Ten suction nozzles swing together between a seed trough and a row of tray cells. Design the piece that holds them in line.

- Datum: the front face of a bar, 284 mm long, and the plane on which the nozzles seat, facing down.
- The bar lies 21 to 37 mm above that plane. It has M4 threads at 29 mm, in the middle and 134 mm to each side.
- The nozzles' line is 12 mm in front of the bar's face, at 26 mm pitch, centred.
- Each nozzle is 12.7 mm across its corners. An M5 stud, 8 mm long, comes down from a tube fitting above, 10.4 mm across corners, and must enter the nozzle by at least 5 mm.
- The bar swings 30° and back 9,000 times an hour, so mass counts.
- Another tray needs another pitch, so the piece is exchanged with a hand key.
- 120 a year; wet seed dust.

The nozzles seat on a level plane and the bar's face is upright, which calls for an angle. I laser-cut it from 2 mm stainless and fold it once: 284 mm long, with a 20 mm ledge and a 41 mm back. It weighs about 0.26 kg.

The ledge is clamped between nozzle and fitting through ten 5.5 mm holes. At 2 mm thick it leaves 6 mm of the 8 mm stud for the nozzle's thread; a 4 mm ledge would leave too little.

The fold has an outer radius of 4 mm, so the flat underside begins 4 mm from the bar. A nozzle's corners reach to 5.6 mm from it and therefore seat fully. In front, 1.6 mm of ledge is left beyond them.

Three 4.5 mm holes in the back take M4 screws from the front, so the whole row comes off for another tray.

CAD program (CadQuery, mm):

```python
"""Nozzle carrier. An angle, with its back on y = 0 and its ledge on z = 0."""

import cadquery as cq

ROWS, CELL = 10, 26
NOZZLES_X = [(k - (ROWS - 1) / 2) * CELL for k in range(ROWS)]
DROP_Y = 815
CARRIER_LENGTH, CARRIER_T, CARRIER_BACK, CARRIER_Z, CARRIER_HEIGHT, CARRIER_LEDGE = 284, 2, DROP_Y + 12, 838, 41, 20
CARRIER_BAR_Z = 867
CARRIER_SCREWS_X = (-134, 0, 134)
CLEARANCE = {3: 3.4, 4: 4.5, 5: 5.5, 6: 6.6, 8: 9, 12: 13.5}

section = [
    (-CARRIER_LEDGE, 0),
    (0, 0),
    (0, CARRIER_HEIGHT),
    (-CARRIER_T, CARRIER_HEIGHT),
    (-CARRIER_T, CARRIER_T),
    (-CARRIER_LEDGE, CARRIER_T),
]

carrier = (
    cq.Workplane("YZ")
    .polyline(section)
    .close()
    .extrude(CARRIER_LENGTH / 2, both=True)
    # the bend, to an inner radius of one thickness
    .edges("|X")
    .edges(cq.selectors.NearestToPointSelector((0, -CARRIER_T, CARRIER_T)))
    .fillet(CARRIER_T)
    .edges("|X")
    .edges(cq.selectors.NearestToPointSelector((0, 0, 0)))
    .fillet(2 * CARRIER_T)
    # the upper corners
    .edges("|Y and >Z")
    .fillet(3)
)

carrier = (
    carrier.copyWorkplane(cq.Workplane("XY", origin=(0, DROP_Y - CARRIER_BACK, CARRIER_T)))
    .pushPoints([(x, 0) for x in NOZZLES_X])
    .hole(CLEARANCE[5])
)
carrier = (
    carrier.copyWorkplane(cq.Workplane("XZ", origin=(0, -CARRIER_T, CARRIER_BAR_Z - CARRIER_Z)))
    .pushPoints([(x, 0) for x in CARRIER_SCREWS_X])
    .hole(CLEARANCE[4])
)

result = carrier
```
